Each engine in a run of 50 a year has two eccentric sheaves, side by side on the crankshaft, so 100 are needed. A sheave turns inside a brass strap, 3 mm thick with a 20 mm bore, and must carry the strap's centre round at 2.4 mm from the shaft's axis. The shaft is 5.96 mm thick. It has a flat 2.5 mm from its axis, on the side opposite to the throw, which fixes the timing. Each sheave has 4 mm of shaft length. A neighbouring disc keeps the strap from leaving on one side; the other side is open. The strap has a 1.8 mm hole through its rim for a key. The valve pulls with 9 N, reversing each turn, at up to 1,200 rpm in oil and condensate.

The running face is 19.96 mm in diameter and 3.2 mm wide, which gives the strap 0.04 mm of play on the diameter and 0.2 mm endwise. The remaining 0.8 mm of the length becomes a 23 mm flange that closes the open side.

The 6 mm bore lies 2.4 mm off centre. An M2 set screw goes in from the thin side, opposite the throw, and lands on the shaft's flat. Tightening it therefore times the sheave, with nothing to adjust. The wall there is 4.6 mm, so a 4 mm screw ends about 1 mm below the running face and can't score the strap. A key reaches it through the strap's hole.

The torque is only 9 N x 2.4 mm = 22 N mm. I use 303 stainless against the brass strap: it doesn't rust in the condensate. The round faces are turned on the bar, then the bore is reamed off centre on the mill.

The model, in CadQuery:

```python
"""Sheave."""

import cadquery as cq

PLAY = 0.04
END_PLAY = 0.1
M2 = 2
SHAFT_D = 6
ECCENTRICITY = 2.4
SHEAVE_D = 20
SHEAVE_FLANGE = 23
SHEAVE_SCREW_Z = 1.8
STRAP_T = 3
FORK_W = 7
SHEAVE_W, SHEAVE_T = STRAP_T + 2 * END_PLAY, FORK_W - STRAP_T

shaft_hole = (
    cq.Workplane("XY", origin=(-ECCENTRICITY, 0, 0))
    .circle(SHAFT_D / 2)
    .extrude(-SHEAVE_T)
)
screw_hole = (
    cq.Workplane("YZ", origin=(-ECCENTRICITY, 0, -SHEAVE_SCREW_Z))
    .circle(M2 / 2)
    .extrude(-SHEAVE_D)
)

sheave = (
    cq.Workplane("XY")
    .circle((SHEAVE_D - PLAY) / 2)
    .extrude(-SHEAVE_W)
    .faces("<Z")
    .workplane()
    .circle(SHEAVE_FLANGE / 2)
    .extrude(SHEAVE_T - SHEAVE_W)
    .cut(shaft_hole)
    .cut(screw_hole)
)

result = sheave
```
